Track gauge varies, so a survey trolley's right-hand guide rollers ride on swinging arms. Needed: the body that holds arm and spring under the wheel housing. Datum: the roller's axis at nominal gauge, and the rail top.

- Housing underside: 36 mm up, 60 mm long, with reamed 6 mm holes 6.5 mm inward, 22 mm to each side.
- A catch on the front face pulls up with 300 N on a 26 mm wide keeper: two M4 screws, 16 mm apart, 23 mm up, centred 6.5 mm inward.
- Arm: 6 to 23.8 mm up. It pivots 62 mm behind the roller on an 8 x 20 shoulder screw with M6 thread, and swings 13 degrees inward and 10 outward. Its upright 4 mm stop pin, 18 mm from the pivot, reaches 27.8 mm up.
- Spring: 14 mm across, lying crosswise 24 mm behind the roller and 15 mm up. Its inner end is 17.5 mm inward; it pushes up to 81 N.
- The wheel's face is 20.5 mm outward.
- To pass a raised check rail, the body stays within 40 mm of the rail's gauge face, which is 20 mm outward: it may reach 20 mm inward at most.
- 120 a year, for wet track.

The arm needs free room below and a stiff roof above, so the body is a deck with two walls hanging from it, milled from one piece of 6061.

The deck is 11 mm thick, from 25 to 36 mm up. The pivot screw threads into it and its shoulder seats on the underside, which leaves the arm free to turn. The deck runs on to 72 mm behind the roller to carry that pivot.

The front wall is 18 mm thick and takes the keeper's M4 threads. The other wall, 18 mm wide and 4.5 mm thick, backs the spring in a round seat 2.5 mm deep, so the spring can't slip as the arm swings.

An arc slot, 4.6 mm wide and 5 mm deep in the deck's underside, takes the stop pin. Its ends limit the swing both ways, with no further part. Two dowels pressed into the top set the carrier's place; the catch holds it up.

CAD program (CadQuery, mm):

```python
"""Sprung carrier. A deck over the roller arm, with one wall for the keeper and one for the spring."""

import math
import cadquery as cq

PITCH = {3: 0.5, 4: 0.7, 5: 0.8, 6: 1.0}
PRESS = 0.02
GAUGE = 1435
WHEEL_D = 110
HOUSING_LOW = -19
BLOCK_W = 60
ROLLER_D = 40
ROLLER_X = GAUGE / 2 - ROLLER_D / 2
CARRIER_LOW, CARRIER_IN, CARRIER_OUT = 6, -19.5, 12.5  # all within 40 of the gauge face, to pass a raised check rail
CARRIER_TOP = WHEEL_D / 2 + HOUSING_LOW
CATCH_X = 691
CARRIER_DOWEL_Y = 22
CARRIER_DOWEL_IN = 11
ARM_L = 62
ARM_RANGE = (-13, 10)
DECK_Z, DECK_END, FRONT_WALL = 25, 72, -12
SPRING_Y = 24
SPRING_Z = 15
SPRING_FITTED = 25.5
SPRING_SEAT_D, SPRING_SEAT_X, SPRING_WALL, SPRING_WALL_W = 15, 8, -15, 18
STOP_R, STOP_SLOT_W = 18, 4.6
CATCH_REACH = 38
KEEPER_HOLE = 11
KEEPER_PITCH = 16
KEEPER_THREAD = 9
CATCH_Z = CARRIER_TOP - 2 + CATCH_REACH  # the lever's pivot


def tapped(body, plane, points, d, depth):
    """A blind metric thread, drilled three pitches deeper."""
    return body.copyWorkplane(plane).pushPoints(points).cboreHole(d - PITCH[d], d, depth, depth + 3 * PITCH[d])


CARRIER_DOWELS = [(CATCH_X - ROLLER_X, y) for y in (-CARRIER_DOWEL_Y, CARRIER_DOWEL_Y)]
KEEPER_HOLES = [(CATCH_X - ROLLER_X + s * KEEPER_PITCH / 2, CATCH_Z - CATCH_REACH - KEEPER_HOLE) for s in (-1, 1)]

SPRING_FLOOR = SPRING_SEAT_X - SPRING_FITTED
STOP_DEEP = 5


def stop_slot():
    """The arc in which the arm's dowel swings; its ends are the stops."""
    spare = math.degrees((STOP_SLOT_W - 4) / 2 / STOP_R)
    start = -90 + ARM_RANGE[0] + spare
    end = -90 + ARM_RANGE[1] - spare
    middle = (start + end) / 2
    inner, outer = STOP_R - STOP_SLOT_W / 2, STOP_R + STOP_SLOT_W / 2

    def at(r, angle):
        return r * math.cos(math.radians(angle)), r * math.sin(math.radians(angle))

    return (
        cq.Workplane("XY", origin=(0, ARM_L, DECK_Z))
        .moveTo(*at(outer, start))
        .threePointArc(at(outer, middle), at(outer, end))
        .tangentArcPoint(at(inner, end), relative=False)
        .threePointArc(at(inner, middle), at(inner, start))
        .tangentArcPoint(at(outer, start), relative=False)
        .close()
        .extrude(STOP_DEEP)
    )


low = CARRIER_LOW - 1
top = cq.Workplane("XY", origin=(0, 0, CARRIER_TOP))
front = cq.Workplane("XZ", origin=(0, -BLOCK_W / 2, 0))
spring_seat = cq.Workplane("YZ", origin=(SPRING_WALL, SPRING_Y, SPRING_Z))

# the room under the deck, less the spring's wall
room = (
    cq.Workplane("XY", origin=(0, FRONT_WALL, low))
    .box(DECK_END, 2 * DECK_END, DECK_Z - low, centered=(True, False, False))
    .cut(
        cq.Workplane("XY", origin=(CARRIER_IN, SPRING_Y, low))
        .box(SPRING_WALL - CARRIER_IN, SPRING_WALL_W, DECK_Z - low, centered=(False, True, False))
    )
)

carrier = (
    cq.Workplane("XY", origin=(0, 0, low))
    .polyline([
        (CARRIER_IN, -BLOCK_W / 2),
        (CARRIER_OUT, -BLOCK_W / 2),
        (CARRIER_OUT, DECK_END),
        (-CARRIER_OUT, DECK_END),
        (CARRIER_IN, ARM_L - STOP_R),
    ])
    .close()
    .extrude(CARRIER_TOP - low)
    .edges("|Z")
    .fillet(2)
    .cut(room)
    .cut(stop_slot())
)
carrier = carrier.copyWorkplane(top).pushPoints([(0, ARM_L)]).hole(6, CARRIER_TOP - DECK_Z)
carrier = (
    carrier.copyWorkplane(top)
    .pushPoints(CARRIER_DOWELS)
    .cskHole(6 - PRESS, 6 - PRESS + 2 * 0.3, 90, CARRIER_DOWEL_IN)
)
carrier = carrier.copyWorkplane(spring_seat).pushPoints([(0, 0)]).hole(SPRING_SEAT_D, SPRING_WALL - SPRING_FLOOR)
carrier = tapped(carrier, front, KEEPER_HOLES, 4, KEEPER_THREAD)

result = carrier
```
